Round the sides of a heated aluminium well at up to 150 °C, a bench heater needs something to keep the heat from its steel case, whose walls are 103 mm either side of the centre. The well is 161 × 104 mm just under its rim and 159 × 102 mm at its foot, with corners of about 5 mm radius; the rim, 172 × 115 mm, has its underside 69 mm above the chassis floor, and the case is lowered past with 177 mm of room. Wires leave low down in the middle of front and rear, in a bundle up to 30 mm wide, and a 4 mm cable runs under the well from rear to front at x 63.5 mm; 3,000 sets are used a year.

Glass-fibre felt stands the heat with a wide margin and can be cut with a steel-rule die, so I make the jacket from one flat strip, 6 mm thick, bent round the well and taped where its ends meet at the rear.

Inside it measures 162 × 105 mm, which slips over the widest part of the well with about 0.4 mm a side. Outside it is 174 mm wide and passes the 177 mm gap. At 69 mm high it fills the space from the chassis floor to the rim, so it also shields the air under the well.

With 0.05 W/m K and 125 K across it, from 150 °C to a room at 25 °C, the felt passes at most 0.54 × 0.069 m² × 0.05 / 0.006 × 125 = 39 W.

Doors 18 mm high are cut from the lower edge, 30 mm wide for the wires and 7 mm wide for the cable, at front and rear. They are open at the bottom, so the die cuts them as plain notches in the strip's edge.

The model, in build123d:

```python
"""Insulation jacket. A strip of glass-fibre felt, bent to go round the well, and taped where its ends meet at the rear."""

from build123d import *

SHEET = 1.5
FLOOR = 10
DECK = 87
BLOCK = (76, 95, 51)
BLOCK_PROUD = 1
BLOCK_Z = DECK + BLOCK_PROUD - BLOCK[2]
RIM_H = 3
GASKET_GAP = 3.5
WELL_TOP = DECK - SHEET - GASKET_GAP - BLOCK_Z
JACKET, JACKET_WALL, JACKET_R, JACKET_SEAM, JACKET_DOOR = (162, 105), 6, 6, 0.5, (30, 18)
LINK_X, LINK_DOOR = 63.5, 7  # the 4 mm cable that runs under the well, and the width of its doors
JACKET_H = BLOCK_Z + WELL_TOP - RIM_H - FLOOR
ON_Z = (Align.CENTER, Align.CENTER, Align.MIN)


def grown(size, by):
    return size[0] + 2 * by, size[1] + 2 * by


with BuildPart() as jacket:
    with BuildSketch():
        RectangleRounded(*grown(JACKET, JACKET_WALL), JACKET_R + JACKET_WALL)
        RectangleRounded(*JACKET, JACKET_R, mode=Mode.SUBTRACT)
        Rectangle(JACKET_SEAM, JACKET[1], align=(Align.CENTER, Align.MIN), mode=Mode.SUBTRACT)
    extrude(amount=JACKET_H)
    for x, width in (0, JACKET_DOOR[0]), (LINK_X, LINK_DOOR):  # doors for the wires
        with Locations((x, 0)):
            Box(width, 2 * JACKET[1], JACKET_DOOR[1], align=ON_Z, mode=Mode.SUBTRACT)

result = jacket.part
```
